In an appliance's display, light from one LED must not leak into the next symbol, and this part keeps them apart between the circuit board and a curved light guide 4 to 7 mm in front of it, to whose back it is bonded. From the display's centre, the LEDs serve three seven-segment digits of 16 × 30 mm between the middles of their 2.6 mm strokes, centred 28 mm down at x −24, 5 and 26, six captions of 18 × 2.6 mm 7 mm up at 25.5 mm pitch, rules 50 mm long at −2 and +28, and beside the digits a 6 mm lamp at x −43, 13 mm down, with a bar of 8 × 2.6 mm 8 mm below it, and two 3.4 mm dots at x −9.5, 30 and 42 mm down. Parts on the board are under 0.8 mm high, six foam rings of 15 mm and the guide's raised seats for them, 15.4 mm across and up to 1.9 mm high, must pass 17 mm up at the captions' pitch, the guide is 151 mm wide, and 20,000 displays are made each year.

Black ABS stops the light and moulds well in thin walls. The piece is a plate 1.2 mm thick, shaped to the guide's back for bonding, with a cell round every symbol.

The cell walls are about 1.3 mm thick and run from the guide to 0.8 mm above the board, just over its parts. Where the holes for the foam rings cut into the captions' cells, only 0.8 mm of wall is left, which in black ABS still stops the light. As the guide is curved, the walls are about 6 mm tall at the digits and 4 mm at the upper rule. The cells widen by 1° toward the board, so the core that forms them draws out.

A digit's seven cells lie so close that they share one block of about 21 × 35 mm. Its two inner fields are hollowed to keep the walls even.

Six holes of 15.8 mm let the foam rings and their seats through. The plate measures 149.6 × 78 mm and stays inside the guide's edge.

CAD program (build123d, mm):

```python
"""Light mask. The origin lies 92 mm below the display's centre; seen from the front, x runs to the right, z up,
and y back toward the board, whose face is at y = -13.6."""

from functools import cache
from build123d import *

DRAFT = 1.0
CROWN_R = 2600
CROWN = 26
PANE = 3.0
KEY_Z = 109
KEY_PITCH = 25.5
CAPTION_Z = 99
RULE_ZS = (90, 120)
DIGIT_XS, DIGIT_Z, DIGIT_W, DIGIT_H, STROKE = (-24, 5, 26), 64, 16, 30, 2.6
COLON, STATUS = [(-9.5, 50), (-9.5, 62)], (-43, 79)
DISPLAY_Z = 92
DISPLAY_SEAT = -12
TOUCH_D = 15
BOARD_T = 1.6
PLANES = {"Z": Plane.XY, "Y": Plane.XZ, "X": Plane.YZ}


def rect(w, h, r=0, *at):
    with BuildSketch() as sketch:
        with Locations(*(at or [(0, 0)])):
            RectangleRounded(w, h, r) if r else Rectangle(w, h)
    return sketch.sketch


def discs(d, *at):
    with BuildSketch() as sketch:
        with Locations(*(at or [(0, 0)])):
            Circle(d / 2)
    return sketch.sketch


def slots(length, width, *at, turn=0):
    with BuildSketch() as sketch:
        with Locations(*(at or [(0, 0)])):
            SlotOverall(length, width, rotation=turn)
    return sketch.sketch


def pad(sketch, start, end, draft=DRAFT, along="Z", mode=Mode.ADD):
    """Extrudes a sketch from start to end along an axis; the draft narrows it on the way."""
    axis = Vector(*(float(along == k) for k in "XYZ"))
    faces = [Pos(axis * start) * (PLANES[along] * face) for face in sketch.faces()]
    faces = [face if face.normal_at().dot(axis) * (end - start) > 0 else -face for face in faces]
    extrude(faces, amount=abs(end - start), taper=draft, mode=mode)


def cut(sketch, start, end, draft=0, along="Z"):
    pad(sketch, start, end, draft, along, Mode.SUBTRACT)


def crown(inset=0.0):
    """A ball curved like the display's front; inset by PANE + GUIDE_T, it gives the guide's back."""
    return Pos(0, CROWN_R - CROWN, 0) * Solid.make_sphere(CROWN_R - inset)


KEYS = [((k - 2.5) * KEY_PITCH, KEY_Z) for k in range(6)]
SEGMENTS_ACROSS = [(x, DIGIT_Z + k * DIGIT_H / 2) for x in DIGIT_XS for k in (-1, 0, 1)]
SEGMENTS_UPRIGHT = [(x + i * DIGIT_W / 2, DIGIT_Z + k * DIGIT_H / 4) for x in DIGIT_XS for i in (-1, 1) for k in (-1, 1)]


def lamp_windows(grow=0.0):
    """The mode keys' captions, two rules, status lamp and colon."""
    stroke = STROKE + grow
    with BuildSketch() as sketch:
        add(slots(18 + grow, stroke, *[(x, CAPTION_Z) for x, _ in KEYS]))
        add(slots(50 + grow, stroke, *[(0, z) for z in RULE_ZS]))
        add(discs(6 + grow, STATUS))
        add(slots(8 + grow, stroke, (STATUS[0], STATUS[1] - 8)))
        add(discs(3.4 + grow, *COLON))
    return sketch.sketch


def digit_windows():
    return slots(DIGIT_W - 4, STROKE, *SEGMENTS_ACROSS) + slots(DIGIT_H / 2 - 2, STROKE, *SEGMENTS_UPRIGHT, turn=90)


BOARD_FACE = DISPLAY_SEAT - BOARD_T
GUIDE_W, GUIDE_H, GUIDE_T, MASK_T = 151, 97, 1.8, 1.2


@cache
def make_light_mask():
    """Black, with a cell for each LED from the light guide down to the board's parts; the touch rings are the keys' cells."""
    foot, top, bottom = BOARD_FACE - 0.8, RULE_ZS[1] + 3, DISPLAY_Z - GUIDE_H / 2 + 1.5
    counters = [(x, DIGIT_Z + k * DIGIT_H / 4) for x in DIGIT_XS for k in (-1, 1)]
    with BuildPart() as plate:
        pad(rect(GUIDE_W - 1.4, top - bottom, 3, (0, (top + bottom) / 2)), foot, -CROWN, 0, "Y")
        add(crown(PANE + GUIDE_T + MASK_T), mode=Mode.SUBTRACT)
    with BuildPart() as mask:
        pad(lamp_windows(2.6), -CROWN + PANE, foot, DRAFT, "Y")
        pad(rect(DIGIT_W + 5.4, DIGIT_H + 5.4, 2, *[(x, DIGIT_Z) for x in DIGIT_XS]), -CROWN + PANE, foot, DRAFT, "Y")
        cut(rect(DIGIT_W - 5.2, DIGIT_H / 2 - 5.2, 1, *counters), foot, -CROWN + PANE, DRAFT, "Y")
        add(plate.part)
        add(crown(PANE + GUIDE_T), mode=Mode.INTERSECT)
        back = mask.faces().filter_by(GeomType.SPHERE).sort_by(SortBy.AREA)[-2]
        fillet([edge for wire in back.inner_wires() for edge in wire.edges()], 0.3)
        cut(lamp_windows() + digit_windows(), foot, -CROWN, DRAFT, "Y")
        cut(discs(TOUCH_D + 0.8, *KEYS), foot, -CROWN, 0, "Y")
    return mask.part


result = make_light_mask()
```
